- Job: stiffen the outer side of a die casting machine's welded base beside its levelling screws. The screws push up on the bottom flange outside the web, and this part carries their force to the top chord.
- Datum: the web's outer face and the floor. The flange's top lies at 30 mm and the chord's underside at 440 mm. Both reach 80 mm out from the web.
- The screws stand 40 mm out from the web. The part's place is 105 to 120 mm to the side of a screw.
- At four places a pipe rack of 8 mm plate is welded on edge to the part, 80 mm out from the web and from 205 mm up.
- Load: about 50 t with oil and die on 14 screws. If only half of them carry, one takes 50,000 x 9.81 / 7 = 70 kN.
- Hot, wet hall; the base is stress relieved and painted as a whole.
- 540 a year.

The screw pushes 40 mm outside the web, so the flange alone would bend upward there. A plain upright from flange to chord takes the force straight up. It is 410 mm high and fills the 80 mm between the web and the flange's edge, which puts its middle as far out as the screw.

Flat bar 80 x 25 in S235 has the right width as bought, so each piece needs only a saw cut to length. S235 welds easily. Even if one rib took a whole screw's force, the stress would be 70,000 / (80 x 25) = 35 N/mm².

The thickness also serves the pipe racks. An 8 mm plate set on the middle of the 25 mm edge leaves 8.5 mm on each side for a fillet weld. There are no holes or cut corners.

CAD program (build123d, mm):

```python
"""Base rib. z = 0 is the floor and y = 0 the machine's centre plane, so the web's outer face lies at y = 650; x = 0 is the middle of the rib's thickness."""

import math
from build123d import *

BASE_HALF = 730
FLANGE_T = 30
WEB_Y = 650
CHORD_Z0 = 440
RIB_T = 25
X = Vector(1, 0, 0)
Y = Vector(0, 1, 0)
ADD = Mode.ADD


def across(axis, at):
    return Plane(axis * at, x_dir=Y if axis == X else X, z_dir=-Y if axis == Y else axis)


def blended(points, radii, closed):
    """Lines through the points, with an arc at each corner that has a radius."""
    marks = []
    for k, (corner, radius) in enumerate(zip(points, radii)):
        if not radius:
            marks.append([corner])
            continue
        back, on = (points[k - 1] - corner).normalized(), (points[(k + 1) % len(points)] - corner).normalized()
        half = math.acos(back.dot(on)) / 2
        reach = radius / math.tan(half)
        marks.append([corner + back * reach, corner + (back + on).normalized() * (radius / math.sin(half) - radius), corner + on * reach])
    edges = []
    for mark, after in zip(marks, marks[1:] + [marks[0] if closed else None]):
        if len(mark) == 3:
            edges.append(Edge.make_three_point_arc(*mark))
        if after and (after[0] - mark[-1]).length > 1e-6:
            edges.append(Edge.make_line(mark[-1], after[0]))
    return Wire(edges)


def sketch(outline):
    """A face from corners (u, v) or (u, v, radius)."""
    return Face(blended([Vector(*p[:2]) for p in outline], [p[2] if len(p) > 2 else 0 for p in outline], True))


def prism(axis, outline, start, end, mode=ADD):
    extrude(across(axis, start) * (outline if isinstance(outline, Face) else sketch(outline)), end - start, dir=axis, mode=mode)


with BuildPart() as rib:
    prism(X, [(WEB_Y, FLANGE_T), (BASE_HALF, FLANGE_T), (BASE_HALF, CHORD_Z0), (WEB_Y, CHORD_Z0)], -RIB_T / 2, RIB_T / 2)

result = rib.part
```
